Between a motor shaft and its encoder's spindle, one loose piece must pass on the angle without backlash while the two axes lie up to 0.1 mm apart.

The hub on the motor side and the spindle head face each other across 2.4 mm. Each has two radial slots, 2.5 mm deep, on opposite sides of its axis: one 4 mm wide, the other 5 mm. They are open at the centre and reach at least 12 mm radius. The spindle's pair is a quarter turn from the hub's.

Needs:
- Turn the encoder, which takes 31 N mm at most, at up to 3000 rpm in both directions.
- Take up slot errors of 0.05 mm and the part's own tolerance.
- Go together in one angular position only.
- Slide freely, with grease, at 90 °C.
- Stay within 27 mm diameter.
- 20,000 a year.

This is an Oldham slider: a 1.8 mm disc, 25 mm across, with two dogs on each face. It leaves 0.3 mm of end play at each side. The dogs' two widths allow one angle only.

Plain dogs need clearance, which would be backlash. So each dog keeps one solid flank, and slits free a finger on the other side. The finger's crown stands 0.25 mm beyond the slot wall, more than the slot error and a moulding error of 0.1 mm together.

The finger is 7 mm long to its crown, 4.3 mm high and tapers from 1.1 mm. It presses with about 8.8 N, giving some 71 MPa at its root. Two fingers at 11 mm radius hold about 190 N mm new and, I estimate, 95 warm and relaxed, against 31.

That is with the full 0.25 mm of spring (`FINGER_PINCH`). With slot and moulding both at their worst, 0.1 mm is left, which holds about 76 N mm new and 38 warm. A crown of 0.2 mm would keep only 0.05 mm, which holds 19 N mm warm: backlash at the encoder's highest torque. The most spring is 0.4 mm, which puts some 114 MPa on the root, still below the bending strength of glass-filled PPS.

Glass-filled PPS keeps its stiffness at 90 °C better than acetal. Injection moulding forms the fingers in one piece. Chamfers of 0.4 mm guide the dogs in.

The model, in FreeCAD:

```python
"""Coupling slider."""

import FreeCAD as App
import Part
from FreeCAD import Vector

COUPLING_D = 25
DOG_SLOTS = {1: 4, -1: 5}  # a narrow and a wide dog on each face, so that it goes together one way only
DOG_FROM, DOG_LEAD_IN = 2.5, 0.4
DOG_DEEP = 2.5
FINGER, FINGER_ROOT, FINGER_TAPER, FINGER_CLEAR, FINGER_SLIT = 1.1, 4, 3, 0.3, 1
FINGER_PAD_AT, FINGER_PAD_R, FINGER_PINCH = 11, 4, 0.25  # a low crown, sprung by more than moulding and slot stray together
SLIDER, SLIDER_BORE = 1.8, 3
Z = Vector(0, 0, 1)


def front_face(z):
    """Where the slider's front dogs stand, or go into the hub."""
    return App.Placement(Vector(0, 0, z), App.Rotation())


def rear_face(z):
    """The same for the rear dogs and the spindle, a quarter turn on."""
    return App.Placement(Vector(0, 0, z), App.Rotation(Vector(1, 1, 0), 180))


# the round outside, turned so that its seam falls in a slit
rim = Part.makeCylinder(COUPLING_D / 2, COUPLING_D, Vector(0, 0, -COUPLING_D / 2)).rotated(Vector(), Z, 2.5)

dogs, slits, pads = [], [], []
for face in (front_face(0), rear_face(-SLIDER)):
    matrix = face.toMatrix()
    for side, wide in DOG_SLOTS.items():
        low, edge = -wide / 2, wide / 2 - FINGER_CLEAR
        section = [
            (low, 0),
            (edge, 0),
            (edge, DOG_DEEP - DOG_LEAD_IN),
            (edge - DOG_LEAD_IN, DOG_DEEP),
            (low + DOG_LEAD_IN, DOG_DEEP),
            (low, DOG_DEEP - DOG_LEAD_IN),
            (low, 0),
        ]
        outline = Part.makePolygon([Vector(side * DOG_FROM, y, z) for y, z in section])
        dog = Part.Face(outline).extrude(Vector(side * COUPLING_D, 0, 0))
        dogs.append(dog.transformed(matrix))

        # two slits through dog and plate set the finger free
        reach = SLIDER + DOG_DEEP
        for y, slit, slant in ((edge - FINGER - FINGER_SLIT, FINGER_SLIT, FINGER_TAPER), (edge, FINGER_SLIT + FINGER_CLEAR + FINGER_PINCH, 0)):
            cutter = Part.makeBox(COUPLING_D, slit, 2 * reach, Vector(0 if side > 0 else -COUPLING_D, 0, -reach))
            root = [e for e in cutter.Edges if abs(e.CenterOfMass.x) < 1e-6 and abs(e.CenterOfMass.z) < 1e-6]
            cutter = cutter.makeFillet(0.45 * slit, root)
            cutter = cutter.rotated(Vector(), Z, side * slant).translated(Vector(side * FINGER_ROOT, y, 0))
            slits.append(cutter.transformed(matrix))

        pad = Part.makeCylinder(FINGER_PAD_R, SLIDER + DOG_DEEP, Vector(side * FINGER_PAD_AT, wide / 2 + FINGER_PINCH - FINGER_PAD_R, -SLIDER))
        pad = pad.makeChamfer(DOG_LEAD_IN, [e for e in pad.Edges if e.BoundBox.ZMin > 0])
        outer = Part.makeBox(COUPLING_D, COUPLING_D, COUPLING_D, Vector(side * FINGER_PAD_AT - COUPLING_D / 2, edge - FINGER / 2, -COUPLING_D / 2))
        pads.append(pad.common(outer).transformed(matrix).common(rim))

plate = Part.makeBox(2 * COUPLING_D, 2 * COUPLING_D, SLIDER, Vector(-COUPLING_D, -COUPLING_D, -SLIDER))
slider = plate.multiFuse(dogs).common(rim)
slider = slider.cut(Part.makeCylinder(SLIDER_BORE / 2, COUPLING_D, Vector(0, 0, -COUPLING_D / 2)))
for slit in slits:
    slider = slider.cut(slit)
slider = slider.multiFuse(pads).removeSplitter()

result = slider
Part.show(result)
```
